On the front of a drone's small tilting camera we want a smooth black panel round the lens, which also hides two screws. 50,000 a year.

Datum: lens height z = 0, x sideways from the roll axis, depth measured back from the housing's front edge. The housing has a recess for the panel, 19.2 wide and 15.0 high, centred at x −1.3, with corners of radius 3.3 and a floor 1.4 deep. The lens barrel, 7 mm across, comes through at x 3.5 and ends 0.4 behind the front edge; its view is 100 degrees.

Countersunk screw heads lie flush in the floor at x −7.6, z ±4.2. The floor also has a free 2.5 mm hole at x −4, z 0. The panel is glued in and carries no load, but every gram has to be balanced by the tilt motor. Dry outdoor use.

Looks matter here and strength doesn't. ABS takes the gloss of a polished mould, so the panel comes out black and finished, without paint.

It is a plate 1.4 mm thick, as deep as the recess, so it ends flush with the housing. At about 19.0 x 14.8 mm it has 0.1 mm of room all round for the glue. The back is flat and covers both screws.

A gate on the front or the edge would leave a mark in sight or spoil the fit. I put it on the back at x −4, where its stub stands in the floor's 2.5 mm hole and the panel still lies flat.

The lens hole is 7.2 mm, 0.1 mm clear of the barrel all round. Round it an oval field, 12.8 x 8.4 mm, is sunk by 0.3 mm.

CAD program (build123d, mm):

```python
"""Camera face. The housing's front edge is at y = -11.5, and depth runs from there toward +y; x and z are the brief's."""

import math
from build123d import *

CAMERA_X, CAMERA_H, CAMERA_Y, CAMERA_R = (-12.4, 9.8), 18, (-11.5, 10), 4.8
LENS_X, LENS_D, FIELD_X, FIELD_H = 3.5, 7, (-5.1, 7.7), 8.4
FACE_T = 1.4
FACE_RIM = 1.5


def on_xy(z):
    return lambda a, b: Vector(a, b, z(a, b) if callable(z) else z)


def on_xz(y):
    return lambda a, b: Vector(a, y, b)


def belt(circles, place):
    """The outline that runs anticlockwise round circles (a, b, r); a negative r is a hollow."""
    normals = []
    for (a0, b0, r0), (a1, b1, r1) in zip(circles, circles[1:] + circles[:1]):
        normals.append(math.atan2(b1 - b0, a1 - a0) - math.acos((r0 - r1) / math.hypot(a1 - a0, b1 - b0)))
    rim = lambda c, t: place(c[0] + c[2] * math.cos(t), c[1] + c[2] * math.sin(t))
    edges = []
    for k, circle in enumerate(circles):
        start, end = normals[k - 1], normals[k]
        if circle[2]:
            turn = (end - start) % math.tau - (math.tau if circle[2] < 0 else 0)
            edges.append(Edge.make_three_point_arc(rim(circle, start), rim(circle, start + turn / 2), rim(circle, end)))
        edges.append(Edge.make_line(rim(circle, end), rim(circles[(k + 1) % len(circles)], end)))
    return Wire(edges)


def outline(corners, place, grow=0):
    """A polygon of corners (a, b) or (a, b, radius), with its sides moved out by grow."""
    if sum(p[0] * q[1] - q[0] * p[1] for p, q in zip(corners, corners[1:] + corners[:1])) < 0:
        corners = corners[::-1]
    circles = []
    for k, corner in enumerate(corners):
        here = Vector(corner[:2])
        come, go = (here - Vector(corners[k - 1][:2])).normalized(), (Vector(corners[(k + 1) % len(corners)][:2]) - here).normalized()
        mitre = Vector(come.Y + go.Y, -come.X - go.X) / (1 + come.dot(go))
        way = math.copysign(1, come.cross(go).Z)
        radius = way * max(corner[2] + way * grow, 0.2) if len(corner) > 2 else 0
        centre = here + mitre * (grow - radius)
        circles.append((centre.X, centre.Y, radius))
    return belt(circles, place)


def stack(corners, *levels, on=on_xy):
    """A solid through the same outline at levels: a height, or (height, grow)."""
    levels = [level if isinstance(level, tuple) else (level, 0) for level in levels]
    return Solid.make_loft([outline(corners, on(height), grow) for height, grow in levels], ruled=True)


def rect(a0, a1, b0, b1, *radius):
    return [(a0, b0, *radius), (a1, b0, *radius), (a1, b1, *radius), (a0, b1, *radius)]


def cone(at, start, end, d0, d1=None, on=on_xy):
    """A cylinder, or a cone from d0 to d1, square to the plane."""
    a, b = on(start)(*at), on(end)(*at)
    plane = Plane(a, z_dir=b - a)
    return Solid.make_cylinder(d0 / 2, (b - a).length, plane) if d1 is None else Solid.make_cone(d0 / 2, d1 / 2, (b - a).length, plane)


def cut(*solids):
    add(list(solids), mode=Mode.SUBTRACT)


def camera_outline():
    return rect(*CAMERA_X, -CAMERA_H / 2, CAMERA_H / 2, CAMERA_R)


with BuildPart() as face:
    add(stack(camera_outline(), (CAMERA_Y[0], -FACE_RIM - 0.12), (CAMERA_Y[0] + FACE_T, -FACE_RIM - 0.1), on=on_xz))
    with BuildSketch(Plane.XZ.offset(-CAMERA_Y[0])):
        with Locations((sum(FIELD_X) / 2, 0)):
            SlotOverall(FIELD_X[1] - FIELD_X[0], FIELD_H)
    extrude(amount=-0.3, mode=Mode.SUBTRACT)
    cut(cone((LENS_X, 0), -12, -8, LENS_D + 0.2, on=on_xz))

result = face.part
```
